Needed: 1,000 a year of the male connector by which a leg tube's receiver grips a prosthetic foot.

Datum: the centre of the flat on top of an aluminium dome; z up along the leg.

- Receiver: four M8 set screws bear on four flat faces, 17 mm apart at the top, 11 mm above the datum, leaning inward at 15° toward the foot.
- Dome: a blind socket, 20 mm H7 and 25.5 mm deep, with a recess 22.8 mm wide and 2 mm deep at its mouth. The socket's edge in the recess floor has a 0.5 mm chamfer.
- An 8 mm cross pin passes through the socket's axis 17.1 mm below the datum. Its hole is finished with both parts together, after they are joined.
- Proof moment just above the dome: 277 N·m, fore and aft.
- No play is allowed in use, and water must not run through into the socket.

The undercut faces leave a neck about 13.3 mm square. It must carry 277,000/396 = 700 MPa if the dome takes no share. The part is turned from quenched and tempered 420 stainless, and the four faces are milled on a 15° indexer. Head and neck are hardened to 50 HRC, 1.5 mm deep. Beneath that layer the stress is down to about 540 MPa, under the core's yield of some 600.

A 3 mm root radius eases each face into the neck. The top bore is 8 mm wide and only 5 mm deep, so the neck stays solid and no water gets through.

The shank is ground to 20.07 mm h7, at least 0.028 mm larger than the socket, and has a 15° lead for pressing. It stays soft, so the cross hole can be reamed with the block. A 22.4 mm collar fills the recess with 0.2 mm round it for retaining compound.

The part in CadQuery (millimetres):

```python
"""Pyramid."""

from math import cos, radians, sin, sqrt, tan
import cadquery as cq

BLOCK_HALF = 23.3
DOME_TOP_Z = 64.6
RECESS_DEPTH = 2
DRILL_POINT = 140
PYRAMID_FLATS, PYRAMID_H, PYRAMID_UNDERCUT = 17, 11, 15
PYRAMID_ROOT_R, PYRAMID_ROOT_Z = 3, 0.8
CORNER_D, CORNER_UNDERCUT, NECK_R, CORNER_CHAMFER = 20.8, 12, 4, 0.6
COLLAR_D = 22.4
BORE_D, BORE_MOUTH_D = 8, 9.4
BORE_DEPTH = 5  # blind: the neck is solid and no water reaches the socket
SHANK_D, SHANK_L, SHANK_ROOT_R = 20.07, 25, 0.4  # pressed in with retaining compound, which also fills the ring round the collar
SHANK_LEAD, SHANK_LEAD_ANGLE = 1.5, 15
PIN_D = 8  # as reamed through both parts once joined; drilled 7.9 before pressing
PIN_Z = 47.5
PIN_AXIS = cq.Plane(origin=(0, BLOCK_HALF, PIN_Z - DOME_TOP_Z), xDir=(1, 0, 0), normal=(0, -1, 0))  # z runs into the block


def drill_point(d, angle):
    return d / 2 / tan(radians(angle / 2))


def undercut(half, angle, radius, root_z):
    """Where a flank that leans in from the pyramid's top meets its root radius, and that radius's centre."""
    a = radians(angle)
    z = root_z + radius * (1 + sin(a))
    x = half - (PYRAMID_H - z) * tan(a)
    return (x, z), (x + radius * cos(a), root_z + radius)


FLANK_END, ROOT_CENTRE = undercut(PYRAMID_FLATS / 2, PYRAMID_UNDERCUT, PYRAMID_ROOT_R, PYRAMID_ROOT_Z)
CORNER_END, NECK_CENTRE = undercut(CORNER_D / 2, CORNER_UNDERCUT, NECK_R, 0)
CORNER_TOP = (CORNER_D / 2 - CORNER_CHAMFER * tan(radians(CORNER_UNDERCUT)), PYRAMID_H - CORNER_CHAMFER)
SHANK_END_D = SHANK_D - 2 * SHANK_LEAD * tan(radians(SHANK_LEAD_ANGLE))
NECK_END = (COLLAR_D / 2, NECK_CENTRE[1] - sqrt(NECK_R**2 - (NECK_CENTRE[0] - COLLAR_D / 2) ** 2))

mouth, floor = (BORE_MOUTH_D - BORE_D) / 2, PYRAMID_H - BORE_DEPTH
pyramid = (
    cq.Workplane("XZ")
    .moveTo(*CORNER_END)
    .threePointArc((NECK_CENTRE[0] - NECK_R, NECK_CENTRE[1]), NECK_END)
    .lineTo(COLLAR_D / 2, -RECESS_DEPTH)
    .lineTo(SHANK_D / 2 + SHANK_ROOT_R, -RECESS_DEPTH)
    .tangentArcPoint((SHANK_D / 2, -RECESS_DEPTH - SHANK_ROOT_R), relative=False)
    .lineTo(SHANK_D / 2, SHANK_LEAD - SHANK_L)
    .lineTo(SHANK_END_D / 2, -SHANK_L)
    .lineTo(0, -SHANK_L)
    .lineTo(0, floor - drill_point(BORE_D, DRILL_POINT))
    .lineTo(BORE_D / 2, floor)
    .lineTo(BORE_D / 2, PYRAMID_H - mouth)
    .lineTo(BORE_MOUTH_D / 2, PYRAMID_H)
    .lineTo(CORNER_D / 2 - CORNER_CHAMFER, PYRAMID_H)
    .lineTo(*CORNER_TOP)
    .close()
    .revolve(360, (0, 0, 0), (0, 1, 0))
)

lean = radians(PYRAMID_UNDERCUT)
root_end = (ROOT_CENTRE[0] - PYRAMID_ROOT_R * sin(lean), ROOT_CENTRE[1] - PYRAMID_ROOT_R * cos(lean))
flank = (
    cq.Workplane("XZ")
    .moveTo(PYRAMID_FLATS / 2, PYRAMID_H)
    .lineTo(*FLANK_END)
    .tangentArcPoint(root_end, relative=False)
    .line(COLLAR_D * cos(lean), -COLLAR_D * sin(lean))
    .lineTo(COLLAR_D, PYRAMID_H)
    .close()
    .extrude(COLLAR_D, both=True)
)
for turn in (0, 90, 180, 270):
    pyramid = pyramid.cut(flank.rotate((0, 0, 0), (0, 0, 1), turn))

pyramid = pyramid.cut(cq.Workplane(PIN_AXIS).circle(PIN_D / 2).extrude(2 * BLOCK_HALF))

result = pyramid
```
